- Back-up stop for a cutter's piston, for when its urethane bumper is worn. It also keeps the return spring centred.
- Datum: a shoulder in the frame, measured backward along the piston's axis.
- The frame offers a seat of 18 H7, from 0 to 3 mm.
- The spring, 19.3 mm inside, surrounds this part from 3 mm on.
- A 9.9 mm rod slides through the centre.
- The piston's flat inner face stands at 19 mm at normal full stroke.
- The bumper needs about 0.5 mm of further travel to absorb a shock. The knives touch after 0.76 mm.
- With the bumper gone, the static push is about 770 N.
- 300 needed each year.

The length settles everything here. It has to stop the piston after the bumper has done its work and before the knives touch, so between 0.5 and 0.76 mm past full stroke. A sleeve of 18.3 mm stops it at a nominal 0.7 mm. Its end face is held within 0.02 mm, since the window is small.

It is turned from free-cutting steel. The outside is 18.04 mm, a press fit in the seat, and leaves 0.63 mm a side inside the spring. The 11 mm bore clears the rod.

The chamfered end bears on about 133 mm², so 770 N gives 6 MPa. Both ends have the same 0.5 mm outer chamfer, so the sleeve can be pressed in either way round.

The model, in FreeCAD:

```python
"""Stop sleeve. Guides the spring, and backs up the bumper."""

import FreeCAD as App
import Part
from FreeCAD import Vector

STROKE = 12
LEAD_IN = 0.5
FLANGE_X = 133
FLANGE_T = 5
BARREL_L = 41.5
FRONT_BARREL_X = FLANGE_X + FLANGE_T
DIVIDER_X = FRONT_BARREL_X + BARREL_L
WINDOW_END_X = 129
SEAL_SPIGOT_L = 5
PISTON_L = 15
CUP_DEPTH = 10
FRONT_ROOM = 1.5
FRONT_PISTON_X = DIVIDER_X - SEAL_SPIGOT_L - FRONT_ROOM - PISTON_L
CUP_FLOOR_X = FRONT_PISTON_X + CUP_DEPTH
BUSH_L = 8
SLEEVE_D = 18
SLEEVE_BORE = 11
SLEEVE_PRESS = 0.04
SLEEVE_X = WINDOW_END_X + BUSH_L
OVERRUN = 0.7
SLEEVE_L = CUP_FLOOR_X - STROKE - OVERRUN - SLEEVE_X


r, bore = (SLEEVE_D + SLEEVE_PRESS) / 2, SLEEVE_BORE / 2
sleeve = Part.makeCylinder(r, SLEEVE_L)
rims = [e for e in sleeve.Edges if isinstance(e.Curve, Part.Circle)]
sleeve = sleeve.makeChamfer(LEAD_IN, rims)
sleeve = sleeve.cut(Part.makeCylinder(bore, SLEEVE_L + 2, Vector(0, 0, -1)))

result = sleeve
Part.show(result)
```
